Guard-rail posts, rail stays and ladder stiles on a simulator's walkway must unbolt for transport, but the deck is only 3 mm steel sheet. Design the seat that stays on the deck under each of them, 192 a year. A post is 50 mm square. Taking its centre as the datum, the deck's upright steel edge lies 25 mm outward; inward and sideways the deck is free. Each post ends in a 12 mm foot that will copy the seat's outline and holes. People leaning on the rail push the post with 354 N, inward or outward, 1,080 mm above the seat. Screws are driven from above, with nobody below the deck.

A 3 mm deck holds no useful thread, so the seat is a thick tapped block welded on top of it. I cut it by laser from 20 mm S235, which welds readily to the deck.

The outline is 130 × 90 mm. Outward it stops 24 mm from the post's centre, 1 mm short of the upright edge. All the rest reaches inward, to 66 mm, where there is room for a key.

Two M12 threads lie 40 mm inward and 45 mm to each side, clear of the post. An inward push is the harder case, because the screws are then only 26 mm from the tipping edge: 354 N × 1,080 / 26 = 14.7 kN, or 7.4 kN a screw, about 87 MPa in an M12. An M12 × 30 screw leaves 18 mm in the block, one and a half diameters.

The part in build123d (millimetres):

```python
"""Rail pad."""

import math
from build123d import *

def tan(degrees):
    return math.tan(math.radians(degrees))


COARSE = {4: 0.7, 5: 0.8, 6: 1, 8: 1.25, 10: 1.5, 12: 1.75, 16: 2, 20: 2.5, 24: 3}
DRILL_POINT = 118
SEAT_T = 20
RAIL_FOOT, RAIL_FOOT_SCREWS = (-65, 65, -24, 66), [(-45, 40), (45, 40)]
Z = Vector(0, 0, 1)


def hole(at, along, d, depth, **more):
    return {"at": tuple(at), "along": tuple(along), "d": d, "depth": depth, **more}


def tapped(at, along, size, deep, pitch=None):
    """A thread, with its core hole drilled three pitches further."""
    pitch = pitch or COARSE[size]
    return hole(at, along, round(size - pitch + 0.01, 1), deep + 3 * pitch, tap=size, tap_depth=deep, pitch=pitch)


def tapped_through(spots, t, size):
    return [tapped((x, y, t), -Z, size, t + 2 * COARSE[size]) for x, y in spots]


def drill(holes):
    """Cuts a table of holes from the part in hand: each with its drill's point, a thread at its major diameter."""
    cutters = []
    for h in holes:
        r, plane = h["d"] / 2, Plane(h["at"], z_dir=h["along"])
        wide, deep = h.get("tap") or h.get("ream"), h.get("tap_depth", h["depth"] - 0.5)
        mouth = [(wide / 2, 0), (wide / 2, deep), (r, deep)] if wide else [(r, 0)]
        if "countersink" in h:
            mouth = [(h["countersink"] / 2, 0), (r, h["countersink"] / 2 - r)]
        outline = [(0, 0), *mouth, (r, h["depth"]), (0, h["depth"] + r / tan(h.get("angle", DRILL_POINT) / 2))]
        cutters.append(plane * Solid.revolve(Face(Wire.make_polygon([(a, 0, b) for a, b in outline])), 360, Axis.Z))
    for cutter in cutters:
        add(cutter, mode=Mode.SUBTRACT)


def oblong(x0, x1, y0, y1):
    return [(x0, y0), (x1, y0), (x1, y1), (x0, y1)]


CLEAT_PAD_HOLES, RAIL_PAD_HOLES = [tapped_through(spots, SEAT_T, 12) for spots in ([(0, 0)], RAIL_FOOT_SCREWS)]
outline = oblong(*RAIL_FOOT)
t = SEAT_T
bores = ()
holes = RAIL_PAD_HOLES

with BuildPart() as sheet:
    with BuildSketch():
        Polygon(*outline, align=None)
        for x, y, d in bores:
            with Locations((x, y)):
                Circle(d / 2, mode=Mode.SUBTRACT)
    extrude(amount=t, dir=Z)
    drill(holes)

result = sheet.part
```
